This part is the flat face by which a cart's drive axle is bolted up under its frame, one at each side. All positions are from its centre; heights are from the axle's axis.

- Above: a machined seat on the frame, 270 mm along the cart and 136 mm across it, its face 114 mm up. M20 threads at ±100 along and ±35 across.
- Below: two upright plates, 20 mm thick and 136 mm long along the cart, centred at ±40 across. Their tops are 92 mm up, and they are welded to the axle.
- Load at worst: 42 kN upward and 13 kN m that tips the axle about the cart's long direction.
- Both faces of the axle must lie in one plane, although welding distorts it.
- Make 80 a year.

The tipping moment sizes this plate. It presses the outer edge against the frame and pulls on the two inner bolts. Taken about that edge, 103 mm from them, they share about 100 kN.

Each bolt stands 32 mm outside the end of the upright plates. So 50 kN x 32 mm bends half the pad's width, and at 22 mm thick that is about 290 MPa if the axle itself carries none of the moment. S355 stands this without much to spare; 16 mm would come to about 550 MPa and yield. The 22 mm also fills the height between plates and seat exactly.

The outline copies the frame's seat, 270 x 136 mm, so the whole face bears. It is laser cut from 25 mm plate, with 22 mm holes for the M20 bolts. Both pads are faced down to 22 mm in one set-up after they are welded to the axle, which takes out the distortion; the program draws them faced.

The part in CadQuery (millimetres):

```python
"""Axle pad, as faced. x runs along the cart; z = 0 is the underside, 92 mm above the axle's axis."""

import cadquery as cq

DRIVE_SEAT, DRIVE_BOLTS = (270, 136), (200, 70)
PAD_T = 22

size = DRIVE_SEAT
t = PAD_T
spacing = DRIVE_BOLTS
hole = 22

result = (
    cq.Workplane("XY")
    .rect(*size)
    .extrude(t)
    .edges("|Z")
    .fillet(10)
    .faces(">Z")
    .workplane(origin=(0, 0, t))
    .rarray(*spacing, 2, 2)
    .hole(hole)
)
```
